Under each rotor of a crop-spraying drone hangs a small spray bar. This part is its only support, and hides the end of its hose.

Heights are below the motor pod's flat underside.
- Pod: two M3 threads at (−14, −8) and (14, 8) from the stem's axis, x pointing outward and y to its left as seen from above.
- Bar: its upright plug, 12.06 mm across and 14 mm long, enters from below; the plug's shoulder is at 112 mm. A worm-drive clip for 12 to 20 mm is available to tighten the joint.
- Hose: 8 mm, from the hub's side. It turns down onto a barb above the plug, whose tip is at 83 mm, under a 10 mm ferrule.
- The bar weighs under 0.2 kg and shakes in flight and on landing.
- Fertiliser, pesticide and sun.
- 1,200 a year.

A tube with a flange answers this, and a hollow shape needed 1,200 times a year suits moulding. Glass-filled nylon is stiff and doesn't corrode.

One long core forms the bore. It tapers from 14 mm at the flange to 12 mm at the end, which releases the core and still leaves a light press on the bar's plug. The outside tapers too, so the wall stays near 2.6 mm. Four slits, 14 mm long, divide the end so that the clip can close it on the plug.

The hose enters through a slot 9.2 mm wide and 32 mm long, between 48 and 80 mm down on the hub's side. Its length lets the hose bend gently onto the barb. A slide in the mould forms it.

The flange is 46 mm across and only 4 mm thick. A rim and four ribs stiffen it without a thick mass of plastic that would sink.

The model, in build123d:

```python
"""Nozzle stem."""

import math
from collections import namedtuple
from functools import cache
from build123d import *

CLEAR = {3: 3.4, 4: 4.5, 5: 5.5, 6: 6.6}
PITCH = {3: 0.5, 4: 0.7, 5: 0.8, 6: 1.0, 8: 1.25, 12: 1.0, 16: 1.5, 18: 1.5}      # fine from M12 on
STEM_L = 112
STEM_FLANGE_D = 46
STEM_FLANGE_T = 4
STEM_RIM = 9
STEM_BORE = 12
STEM_SLOT_Z = -64
STEM_SCREWS = [(-14, -8), (14, 8)]
SPIGOT_L = 14
X, Y, Z = Vector(1, 0, 0), Vector(0, 1, 0), Vector(0, 0, 1)
CUT = Mode.SUBTRACT
Bore = namedtuple("Bore", "kind d at along depth through", defaults=[False])


def sin(a):
    return math.sin(math.radians(a))


def tan(a):
    return math.tan(math.radians(a))


def outline(points):
    """A closed sketch through corners (u, v) or (u, v, radius)."""
    corners, runs = [Vector(p[0], p[1]) for p in points], []
    for k, here in enumerate(corners):
        if len(points[k]) < 3 or not points[k][2]:
            runs.append([here])
            continue
        a, b, r = (corners[k - 1] - here).normalized(), (corners[(k + 1) % len(corners)] - here).normalized(), points[k][2]
        half = a.get_angle(b) / 2
        runs.append([here + a * (r / tan(half)), here + (a + b).normalized() * (r / sin(half) - r), here + b * (r / tan(half))])
    edges = []
    for run, following in zip(runs, runs[1:] + runs[:1]):
        if len(run) == 3:
            edges.append(Edge.make_three_point_arc(*run))
        if (following[0] - run[-1]).length > 1e-6:
            edges.append(Edge.make_line(run[-1], following[0]))
    face = Face(Wire(edges))
    return face if face.normal_at().Z > 0 else -face


def oblong(u0, u1, v0, v1, r=0):
    return outline([(u0, v0, r), (u1, v0, r), (u1, v1, r), (u0, v1, r)])


def prism(sketch, axis, start, end, mode=Mode.ADD, taper=0):
    """Extrudes a sketch along "x" (drawn in y, z), "y" (in x, z) or "z" (in x, y)."""
    plane, way = {"x": (Plane.YZ, X), "y": (Plane.XZ, Y), "z": (Plane.XY, Z)}[axis]
    return extrude(Pos(way * start) * (plane * sketch), abs(end - start), dir=way * math.copysign(1, end - start), taper=taper, mode=mode)


def lathe(profile, at=(0, 0, 0), along=Z, mode=Mode.ADD):
    """Revolves corners (radius, height) about an axis."""
    frame = Plane(Vector(at), z_dir=along)
    return revolve(frame.location * (Plane.XZ * outline(profile)), Axis(frame.origin, frame.z_dir), mode=mode)


def tap_drill(hole):
    """Diameter and full depth of the drilling under a thread."""
    return round(hole.d - PITCH[hole.d], 1), hole.depth + 2.5 * PITCH[hole.d]


def drill(holes):
    bits = []
    for hole in holes:
        r, deep = hole.d / 2, hole.depth
        profile = [(0, 0), (r, 0), (r, deep), (0, deep)]
        if hole.kind == "tap" and not hole.through:
            core, full = tap_drill(hole)
            profile[3:] = [(core / 2, deep), (core / 2, full), (0, full + core / 2 / tan(59))]
        bits.append(lathe(profile, hole.at, hole.along, Mode.PRIVATE))
    add(bits, mode=CUT)


def stem_room():
    return [(0, 0), (STEM_BORE / 2 + 1, 0), (STEM_BORE / 2, -STEM_L), (0, -STEM_L)]


def stem_slot(depth=14):
    """Where the hose comes in, on the side toward the hub."""
    with BuildPart() as slot:
        prism(oblong(-4.6, 4.6, STEM_SLOT_Z - 16, STEM_SLOT_Z + 16, 4.5), "x", -2, -depth, taper=-1)
    return slot.part


@cache
def make_nozzle_stem():
    with BuildPart() as stem:
        r = STEM_FLANGE_D / 2
        lathe([(0, 0), (r, 0), (r - 0.3, -STEM_RIM, 0.8), (r - 2.3, -STEM_RIM, 0.8), (r - 2.5, -STEM_FLANGE_T, 0.8), (11, -STEM_FLANGE_T), (9.6, -STEM_FLANGE_T - 4), (8.6, -STEM_L), (0, -STEM_L)])
        ends = [Plane.YZ.offset(x) * outline([(-1.1, 1 - STEM_FLANGE_T), (-0.9, -deep), (0.9, -deep), (1.1, 1 - STEM_FLANGE_T)]) for x, deep in ((8, STEM_RIM + 5), (r - 1.4, STEM_RIM - 0.8))]
        for a in range(0, 360, 90):                # ribs from the pipe to the rim
            loft([Rot(0, 0, a) * end for end in ends])
        lathe(stem_room(), mode=CUT)
        add(stem_slot(), mode=CUT)
        for axis in "xy":                          # slits let the hose clip close it on the bar's plug
            prism(outline([(-0.8, -STEM_L), (0.8, -STEM_L), (0.55, SPIGOT_L - STEM_L), (-0.55, SPIGOT_L - STEM_L)]), axis, -10, 10, CUT)
        drill([Bore("drill", CLEAR[3], (x, y, 0), -Z, STEM_FLANGE_T, True) for x, y in STEM_SCREWS])
    return stem.part


result = make_nozzle_stem()
```
